This part holds the right drive wheel's swing arm on a cleaning robot's chassis; sizes are in mm from the robot's centre at floor level, x rearward, y right, z up. The chassis floor's top is at z 23 and the deck's underside at z 78.8. The chassis wall passes close to the frame's front outer corner: its inner face is 160.4 from the robot's axis, with a 1 mm fillet at its foot. The arm, y 128.5 to 144.5, turns on a 4 × 45 pin at x −57, z 28, from 1.5° up to 26° down, and carries a 70 × 20 wheel centred at (0, 117.5, 35) and a 27.7 motor at x −53, z 49 that reaches in to y 88. The part must end both movements: upward under the robot's full 35 N, downward against a horn of 4 radius at x −62, z 72. It also anchors a 14 N spring at (17, 143.5, 72) and carries a drop switch at (−40, 116.5, 67). Its mirror image holds the left wheel's arm, and must also keep leads that cross above off that arm and off the roller's drive, which stands just inboard of that frame and floats up to about z 77; none cross on the right. The yearly need is 30,000.

So many seats in one piece call for a moulding, here in ABS with two slides. The frame is a hood, open below and at the front, so the arm can swing in before its pin is pressed through 3.94 mm holes in both side walls.

The arch has an inside radius of 37.1 mm. The wheel rises 1.5 mm at most, which leaves 0.6 mm over the tyre. Ahead of x −29 the inner wall is cut away above about z 31 for the motor's sweep.

A 2 mm rib under the outer roof stops the arm's rise. It is 17 mm long, so 35 N gives about 1 MPa. A second rib on the roof catches the horn at full drop. The spring's ear is 2.2 mm thick and 7.6 mm wide at its foot: 14 N × 9.5 mm / 21 mm³ = 6 MPa.

Two fences on the arch guide the leads over the left wheel; the right frame has them only as its mirror image. Three bosses take screws from below.

The part in build123d (millimetres):

```python
"""Right frame."""

import math
from functools import cache
from build123d import *

WALL = 2.2
DRAFT, TALL_DRAFT = 1.0, 0.6
LEAN = math.tan(math.radians(TALL_DRAFT))
SHUT_OFF = 3  # the lean of an edge along which a mould's two halves close on each other
CORNER_R = 1
BOSS_D = 5.6
PILOT_D = 2.1
SMALL_BOSS_D = 4.8
SMALL_PILOT_D = 1.75
PILOT_DEPTH = 7.2
SIDES = (-1, 1)  # left, right
DECK_Z = 81
CEILING_Z = DECK_Z - WALL
BED_Z = 23
PINION, FIRST_WHEEL, FIRST_PINION = (0.5, 12, 0.3), (0.5, 48, -0.3), (0.6, 12, 0.3)
SECOND_WHEEL, SECOND_PINION, WHEEL_GEAR = (0.6, 50, -0.3), (0.8, 12, 0.3), (0.8, 42, -0.3)
CASE_WALL = 2
CASE_DEPTH = 14
MOTOR_D = 27.7
WHEEL_R = 35
WHEEL_W = 20
ARM_Y, WHEEL_GAP, ARM_ANGLE = 128.5, 1, 165
ARM_RISE, ARM_DROP = 1.5, 26  # degrees; the springs press each wheel to the floor with 11 N
AXLE, ARM_PIVOT, HORN = (0, WHEEL_R), (-57, 28), (-62, 72)
ARM_PIN_SEAT = 3.94
HORN_R = 4
FRAME_X, FRAME_Y, FRAME_STEP_X = (-62, 39.5), (104, 147.4), 26
FRAME_ROOF_Z, FRAME_SIDE_Z = 67, 62.5
FRAME_SCREWS = [(-65, 102.5), (42.5, 112), (29, 139)]
SPRING_EYES = [(-57, 72), (17, 72)]
EYE_R = 2.5
EYE_HOLE_D = 1.4
SPRING_Y = ARM_Y + CASE_DEPTH + CASE_WALL / 2
FENCE_X, FENCE_YS, FENCE_TOP_Z = 18, [(103, 105.8), (119.8, 121.2)], 78.3
DROP_SWITCH_AT = (-39.8, 116.5)
SWITCH_HOLES = [(7.3, s * 4.75) for s in SIDES]


def toward(start, length, angle):
    """The point that lies length from start, at an angle from +x."""
    return (start[0] + length * math.cos(math.radians(angle)), start[1] + length * math.sin(math.radians(angle)))


def rect(x0, x1, y0, y1, r=0):
    with BuildSketch() as s:
        with Locations(((x0 + x1) / 2, (y0 + y1) / 2)):
            if r:
                RectangleRounded(abs(x1 - x0), abs(y1 - y0), r)
            else:
                Rectangle(abs(x1 - x0), abs(y1 - y0))
    return s.sketch


def circles(d, *centres):
    with BuildSketch() as s:
        with Locations(*(centres or [(0, 0)])):
            Circle(d / 2)
    return s.sketch


def band(*discs):
    """The outline of a band stretched round discs (x, y, r), listed anticlockwise."""
    spans = []
    for (x0, y0, r0), (x1, y1, r1) in zip(discs, discs[1:] + discs[:1]):
        normal = math.degrees(math.atan2(y1 - y0, x1 - x0) - math.acos((r0 - r1) / math.hypot(x1 - x0, y1 - y0)))
        spans.append((toward((x0, y0), r0, normal), toward((x1, y1), r1, normal), normal))
    with BuildSketch() as s:
        with BuildLine():
            for (x, y, r), before, after in zip(discs, spans[-1:] + spans[:-1], spans):
                ThreePointArc(before[1], toward((x, y), r, before[2] + (after[2] - before[2]) % 360 / 2), after[0])
                Line(after[0], after[1])
        make_face()
    return s.sketch


def merged(*sketches):
    with BuildSketch() as s:
        for sketch in sketches:
            add(sketch)
    return s.sketch


def prism(sketch, z0, z1, draft=0, on=Plane.XY):
    """The sketch, true at z0, drawn to z1 and narrowing by the draft angle."""
    solids = []
    for face in sketch.faces():
        solid = Solid.extrude(face.moved(Pos(0, 0, z0)), (0, 0, z1 - z0))
        if draft:
            sides = [f for f in solid.faces() if abs(f.normal_at().Z) < 0.01]
            solid = solid.draft(sides, Plane((0, 0, z0), z_dir=(0, 0, z1 - z0)), draft)
        solids.append(solid.moved(on.location))
    return Part(solids)


def pad(sketch, z0, z1, draft=0, on=Plane.XY):
    add(prism(sketch, z0, z1, draft, on))


def pocket(sketch, z0, z1, draft=0, on=Plane.XY):
    add(prism(sketch, z0, z1, draft, on), mode=Mode.SUBTRACT)


def level(edges, z):
    """The edges that lie wholly at a height."""
    return ShapeList(e for e in edges if all(abs(e.position_at(t).Z - z) < 0.001 for t in (0, 0.5, 1)))


def corners_of(part, inside=True):
    """The edges at which two faces meet in a sharp inside corner, or else in an outside one."""
    sides = {}
    for face in part.faces():
        for edge in face.edges():
            sides.setdefault(edge, []).append(face)

    def bend(edge, a, b):
        return a.normal_at(edge @ 0.5).cross(b.normal_at(edge @ 0.5)).dot(edge % 0.5)

    return ShapeList(edge for edge, faces in sides.items() if len(faces) == 2 and bend(edge, *faces) * (-1 if inside else 1) > 0.5)


def eased(room, mouth_z, r=CORNER_R):
    """A hollow with its corners rounded, all but the rim of its mouth."""
    with BuildPart() as p:
        add(room)
        sharp = corners_of(p.part, inside=False)
        fillet(sharp - level(sharp, mouth_z), r)
    return p.part


def centre_distance(a, b):
    return a[0] * (a[1] + b[1]) / 2


def swung(point, pivot, angle):
    """A side-view point after a clockwise swing about a pivot."""
    dx, dz = point[0] - pivot[0], point[1] - pivot[1]
    return toward(pivot, math.hypot(dx, dz), math.degrees(math.atan2(dz, dx)) - angle)


SECOND_AT = toward(AXLE, centre_distance(SECOND_PINION, WHEEL_GEAR), ARM_ANGLE)
FIRST_AT = toward(SECOND_AT, centre_distance(FIRST_PINION, SECOND_WHEEL), ARM_ANGLE)
WHEEL_MOTOR_AT = toward(FIRST_AT, centre_distance(PINION, FIRST_WHEEL), ARM_ANGLE)
ARM_SHAPE = [(*AXLE, 20.4), (*WHEEL_MOTOR_AT, 14.5), (*ARM_PIVOT, 4.6)]
WHEEL_Y = ARM_Y - WHEEL_GAP - WHEEL_W / 2


def spring_ear(eye, side, foot):
    """An eye for the spring's hook, on a stem that stands to one side of it and widens to its foot (x, z, r)."""
    knee = (eye[0] + side * 2 * EYE_R, eye[1], EYE_R)
    return merged(band((*eye, EYE_R), knee), band(knee, foot)) - circles(EYE_HOLE_D, eye)


def frame_room():
    """The inside of the right wheel frame, open at the front and below."""
    r = WHEEL_R + 2.1
    side_view = merged(rect(-80, 0, 0, FRAME_ROOF_Z - 2), band((*AXLE, r), (AXLE[0], 0, r + LEAN * AXLE[1])))
    over_wheel = prism(rect(-80, FRAME_X[1], FRAME_Y[0] + WALL, ARM_Y + 0.2), BED_Z, CEILING_Z, TALL_DRAFT) & prism(side_view, 0, -200, on=Plane.XZ)
    return eased(over_wheel, BED_Z) + eased(prism(rect(-80, FRAME_STEP_X - WALL, WHEEL_Y, FRAME_Y[1] - WALL), BED_Z, FRAME_SIDE_Z - 2, TALL_DRAFT), BED_Z)


def horn_slot():
    return prism(rect(-80, -22, ARM_Y - 0.6 - CORNER_R, FRAME_Y[1] - WALL - 0.3), FRAME_SIDE_Z - 3, FRAME_ROOF_Z - 2)


def frame_reach():
    """All that lies behind the frame's front edges, which lean for the mould's shut-off."""
    return prism(rect(FRAME_X[0], 80, 80, 180), BED_Z, CEILING_Z, SHUT_OFF)


def motor_notch():
    """The room that the motor sweeps in the frame's inner wall, in the side view."""
    return merged(rect(-80, -29, ARM_PIVOT[1] + 4.3, FRAME_ROOF_Z - 2), circles(MOTOR_D + 1.6, swung(WHEEL_MOTOR_AT, ARM_PIVOT, ARM_DROP)))


def ear_slab(outer_y):
    """From the inner face of the frame's spring ear outward."""
    return prism(rect(SPRING_EYES[1][0] - 6, FRAME_STEP_X + 2, SPRING_Y - 1.1, outer_y), FRAME_SIDE_Z, CEILING_Z, TALL_DRAFT)


@cache
def make_right_frame():
    roof_x, stop_x = DROP_SWITCH_AT[0] - 2, swung(HORN, ARM_PIVOT, ARM_DROP)[0] + HORN_R
    side_view = merged(rect(-80, 0, 0, FRAME_ROOF_Z), circles(2 * WHEEL_R + 8.4, AXLE), rect(0, 50, 0, AXLE[1] + 10))
    switch_holes = [(DROP_SWITCH_AT[0] + x, DROP_SWITCH_AT[1] + y) for x, y in SWITCH_HOLES]
    block = prism(rect(*FRAME_X, FRAME_Y[0], ARM_Y + 2.6), BED_Z, CEILING_Z, TALL_DRAFT)
    with BuildPart() as p:
        add(block & prism(side_view, 0, -200, on=Plane.XZ))
        pad(rect(FRAME_X[0], FRAME_STEP_X, WHEEL_Y, FRAME_Y[1]), BED_Z, FRAME_SIDE_Z, TALL_DRAFT)
        add(frame_reach(), mode=Mode.INTERSECT)
        fillet(corners_of(p.part).filter_by_position(Axis.Y, ARM_Y, FRAME_Y[1]), CORNER_R)
        chamfer(p.edges().sort_by_distance((FRAME_X[0], FRAME_Y[1], AXLE[1]))[0], 1.2)  # clear of the fillet at the foot of the chassis wall
        pad(circles(BOSS_D + 1, *FRAME_SCREWS), BED_Z, BED_Z + PILOT_DEPTH + 1.5, DRAFT)
        pad(rect(FRAME_SCREWS[0][0], FRAME_X[0] + 1, FRAME_Y[0], FRAME_Y[0] + 1.6), BED_Z, BED_Z + 7, DRAFT)
        # Two fences: on the left frame, this one's mirror image, they keep the leads that cross the arch off the arm and the roller's drive
        add(block & prism(merged(*(rect(-FENCE_X, FENCE_X, *span) for span in FENCE_YS)), FRAME_ROOF_Z + 1, FENCE_TOP_Z, TALL_DRAFT))
        add(frame_room(), mode=Mode.SUBTRACT)
        pocket(motor_notch(), -FRAME_Y[0] + 1, -WHEEL_Y, on=Plane.XZ)
        # Open above the motor and the horn
        pocket(rect(-80, roof_x, FRAME_Y[0] - 1, ARM_Y + 5), FRAME_SIDE_Z - 3, CEILING_Z, -DRAFT)
        add(horn_slot(), mode=Mode.SUBTRACT)
        pocket(rect(-80, stop_x, ARM_Y - 0.6, ARM_Y + 5), FRAME_ROOF_Z - 2, CEILING_Z)
        # The two stops of the arm, the spring's ear and the switch bosses
        pad(rect(stop_x, -14, ARM_Y + 0.1, ARM_Y + 2.1), FRAME_ROOF_Z, HORN[1], TALL_DRAFT)
        pad(rect(0.6, 2.6, ARM_Y + 0.5, FRAME_Y[1] - 1.5), FRAME_SIDE_Z - 2, swung(AXLE, ARM_PIVOT, -ARM_RISE)[1] + ARM_SHAPE[0][2] + 0.05, DRAFT)
        add(prism(spring_ear(SPRING_EYES[1], 1, (FRAME_STEP_X - 4.5, FRAME_SIDE_Z, 3.8)), -WHEEL_Y, -FRAME_Y[1], on=Plane.XZ) & ear_slab(SPRING_Y + 1.1))
        pad(circles(SMALL_BOSS_D, *switch_holes), FRAME_ROOF_Z - 2, FRAME_ROOF_Z - 8, DRAFT)
        pocket(circles(SMALL_PILOT_D, *switch_holes), FRAME_ROOF_Z, FRAME_ROOF_Z - 8)
        pocket(circles(PILOT_D, *FRAME_SCREWS), BED_Z, BED_Z + PILOT_DEPTH)
        pocket(circles(ARM_PIN_SEAT, ARM_PIVOT), -FRAME_Y[0] + 1, -FRAME_Y[1] - 1, on=Plane.XZ)
    return p.part


result = make_right_frame()
```
